We need a guard under each motor of a small racing quadcopter, to meet gates and ground before the motor does. It lies flat against the underside of the 4 mm arm. Take the motor's axis as datum, with x outward along the arm.

- The motor is 28 mm across. The arm ends just short of x = 17 mm.
- Four M3 × 10 button screws, heads 5.7 mm, pass through guard and arm into the motor. They sit on a 16 mm circle at 45° and 225°, and on a 19 mm circle at 135° and 315°.
- The motor's threads are 3.7 mm deep, with windings just above. No screw may come through.
- A key must reach the shaft screw on the axis, whose head is 4.7 mm wide.

When the craft lies tipped over, up to 6 N rests on the outer end. Expect grit and repeated knocks. We use 4,000 a year.

The guard has to stand out past the motor where blows come, and weigh little, because it sits at the end of an arm. A flat plate routed from phenolic laminate does this.

Thickness follows from the screws. They are 10 mm long, the arm takes 4 and the thread at most 3.7, so the guard must be over 2.3 mm. At 2.5 mm the screws engage 3.5 mm and stop 0.2 mm short of the windings' side. That is too little: a 10 mm screw may measure 10.29 mm, and then comes 0.09 mm through, or more where the sheets are thin. So the guard is 3 mm thick. The screws then engage 3 mm, and the longest stops 0.41 mm short. Thin sheets may use up that gap, so check that guard and arm together measure at least 6.6 mm.

The outline is a shield 34 mm wide. It stands 3 mm outside the motor at the sides and nearly 9 mm at the rounded tip. Inward it ends at x = −11 mm, where the arm itself gives cover.

A 9.5 mm hole lets the key through to the shaft screw. A 5 × 10 mm window saves weight near the tip. With 6 N at the tip, the two strips beside the window see less than 3 MPa.

The part in build123d (millimetres):

```python
"""Motor guard."""

import math
from build123d import *

GUARD_T = 3  # keeps the longest M3 x 10 screw off the windings
M3_CLEAR = 3.2
GUARD_EDGE = [(-11, 11.5, 3), (-6, 17, 6), (3, 17, 10), (19, 11.3, 7), (24.5, 0, 16)]
GUARD_WINDOW = (14.2, 5, 10)  # place along the arm, length, width
MOTOR_HOLES = [(d / 2 * math.cos(math.radians(a)), d / 2 * math.sin(math.radians(a)))
               for d, a in ((16, 45), (19, 135), (16, 225), (19, 315))]  # 16 x 19 M3 motor face
SHAFT_CLEAR = 9.5  # room for the shaft screw
WINDOW_R = 1.6


def outline(corners, plane=Plane.XY):
    """A face through corners (x, y, radius)."""
    area = sum(a[0] * b[1] - b[0] * a[1] for a, b in zip(corners, corners[1:] + corners[:1]))
    corners = corners if area > 0 else corners[::-1]
    with BuildSketch(plane) as sketch:
        with BuildLine():
            FilletPolyline(*[c[:2] for c in corners], radius=[c[2] for c in corners], close=True)
        make_face()
    return sketch.sketch


def both_edges(corners):
    return corners + [(x, -y, r) for x, y, r in reversed(corners) if y]


place, length, width = GUARD_WINDOW
with BuildPart() as guard:
    extrude(outline(both_edges(GUARD_EDGE)), GUARD_T)
    with BuildSketch():
        Circle(SHAFT_CLEAR / 2)
        with Locations(*MOTOR_HOLES):
            Circle(M3_CLEAR / 2)
        with Locations((place, 0)):
            RectangleRounded(length, width, WINDOW_R)
    extrude(amount=GUARD_T, mode=Mode.SUBTRACT)

result = guard.part
```
